A servo motor has twelve of these coils, one on each stator tooth; 60,000 are needed a year. z runs along the motor from the core's front, x outward along the tooth.
- Tooth: 5.74 wide over its liner and 35 long, with winding room from its shoe at x = 22.5 to its root at x = 33.1. Saddles 3.4 high cover its ends.
- The magnetic design asks for 24 turns.
- Current: 5 A rms continuous, 7.5 A rms at peak.
- The next coils stand 30° away. The winding needle needs a lane of about 2 between them.
- Rear: an insulating ring starts 8 behind the core. Both ends pass through it and through a board whose rear face is 11.6 behind the core, to be soldered there.
- Front: 9 of room inside radius 27, and 18 outside radius 28.

5 A continuous in 1.1 mm enamelled copper is 5 / 0.95 = 5.3 A/mm²; whether the winding stays cool enough all day is to be tested.

The slot narrows toward the bore, so the turns lie in four layers that get shorter: 9, 7, 6 and 3 places, counted from the tooth's root. Each layer lies in the grooves of the one below. The first and last places are filled on one side only, which gives 24 turns with both ends at the rear. About 2 mm stays free for the needle.

Every step from one place to the next is made at the front, where there is room. There the turns ride up over each other and reach 10.9 mm from the core, but only outside radius 28. At the rear the turns cross squarely and reach 7.93 mm, just under the ring. The wire starts beside the shoe and finishes in the outer layer. Both ends stand 12.4 mm above the core, 0.8 mm proud of the board.

The model, in FreeCAD:

```python
"""Coil."""

import math
import FreeCAD as App
import Part
from FreeCAD import Vector

LAMINATION_T = 0.5
LAMINATIONS = 70
STACK_L = LAMINATIONS * LAMINATION_T
OVER_ENAMEL = 1.13
WIRE_PITCH = 1.16
COIL_X, COIL_Y, END_RISE, LAYER_LIFT, LEAD_OUT = 32.28, 3.45, 0.6, 0.1, 12.4
LAYERS = (9, 7, 6, 3)  # places in each layer, the first and the last on one side only: 24 turns, 42 % of the slot, and a lane of 2 for the needle
CROSS_OVERS = (0, 0, 0, 0, 0, 0, 0, 0, 1.2, 1.4, 0.3, 0.3, 0.3, 0.3, 0.3, 1.6, 0.6, 0.6, 1.4, 1.7, 1.7, 2.9, 3.2, 2)  # how far each front end turn rides up on those under it


def coil_runs():
    """Where the wire runs along its tooth, in winding order: each layer lies in the grooves of the one below, and runs the other way."""
    places = []
    for layer, count in enumerate(LAYERS):
        row = [(COIL_X - (k + layer % 2 / 2) * WIRE_PITCH, COIL_Y + layer * WIRE_PITCH * 3 ** 0.5 / 2) for k in range(count)]
        places += row if layer % 2 else row[::-1]
    return [(x, side * y) for x, y in places for side in (-1, 1)][1:-1]


def coil_levels():
    """The z at which each run begins, and at which the last one ends."""
    layers = [round((abs(y) - COIL_Y) / WIRE_PITCH) for _, y in coil_runs()[::2]]
    levels = [z for layer, rise in zip(layers, CROSS_OVERS) for z in (STACK_L + END_RISE + layer * LAYER_LIFT, -END_RISE - rise)]
    return [STACK_L + LEAD_OUT, *levels[1:], STACK_L + LEAD_OUT]


runs, levels = coil_runs(), coil_levels()
edges = []
for k, run in enumerate(runs):
    start, end = Vector(*run, levels[k]), Vector(*run, levels[k + 1])
    edges.append(Part.LineSegment(start, end).toShape())
    if k + 1 < len(runs):
        following = Vector(*runs[k + 1], levels[k + 1])
        radius = math.dist(run, runs[k + 1]) / 2
        over = (end + following) * 0.5 + Vector(0, 0, math.copysign(radius, end.z - start.z))
        edges.append(Part.Arc(end, over, following).toShape())
wire = Part.Wire(edges)
profile = Part.Wire([Part.Circle(Vector(*runs[0], levels[0]), Vector(0, 0, 1), OVER_ENAMEL / 2).toShape()])

result = wire.makePipeShell([profile], True, False)
Part.show(result)
```
